A lifting boom is raised by one cylinder under it, and a pair of these plates, one on each side, takes the thrust. Datum is the boom's root pivot, x along the boom, z up. The boom is a rectangular tube 100 mm wide, with its underside at z = 117 and its top at z = 267. The cylinder's eye, 98 mm wide on a 30 mm pin, sits at x = 417, z = −12. It pushes with up to 77 kN, shared by the pair, in a direction that swings from 122° to 41° from the boom's axis as the boom rises. The plates also hold a 30 mm hook bar across the boom at x = 427, z = 315. 400 a year.

The thrust leans back at one end of the travel and forward at the other, so the plate has to resist bending both ways. It widens from a 76 mm eye to about 194 mm at the boom's underside. At the worst angle the 129 mm lever gives some 3.8 kN m per plate, and 12 mm of S355 then bends to about 50 MPa. The pin presses on its hole with 38,500 / (30 × 12) = 107 MPa.

The plate lies flat on the tube's side, and its outline offers a long weld there. An ear carries on above the boom to the hook bar, so one laser-cut piece does both jobs. Corners are rounded to 10 mm. The bar's hole is 30.3 mm, to slip on before welding; the pin hole is reamed in line with its twin afterwards.

The part in OpenSCAD (millimetres):

```openscad
// Lift plate, drawn lying flat from the root pivot: y here is the brief's z, and the thickness runs along z.

$fn = 96;

plate_t = 12;
pin_d = 30;
lift_eye = [417, -12];
hook_at = [427, 315];
hook_d = 30;

eps = 0.01;


// The outline of a string laid round discs [x, y, r].
module wrap(discs) {
    hull()
        for (disc = discs)
            translate([disc[0], disc[1]])
                circle(r = disc[2]);
}


module hole(d, spot) {
    translate([spot[0], spot[1], -eps])
        cylinder(d = d, h = plate_t + 2 * eps);
}


difference() {
    linear_extrude(height = plate_t)
        wrap([
            [lift_eye[0], lift_eye[1], 38],
            [538, 112, 10],
            [542, 212, 10],
            [hook_at[0], hook_at[1], 32],
            [370, 252, 10],
            [361, 135, 10]
        ]);
    hole(pin_d, lift_eye);
    hole(hook_d + 0.3, hook_at);
}
```
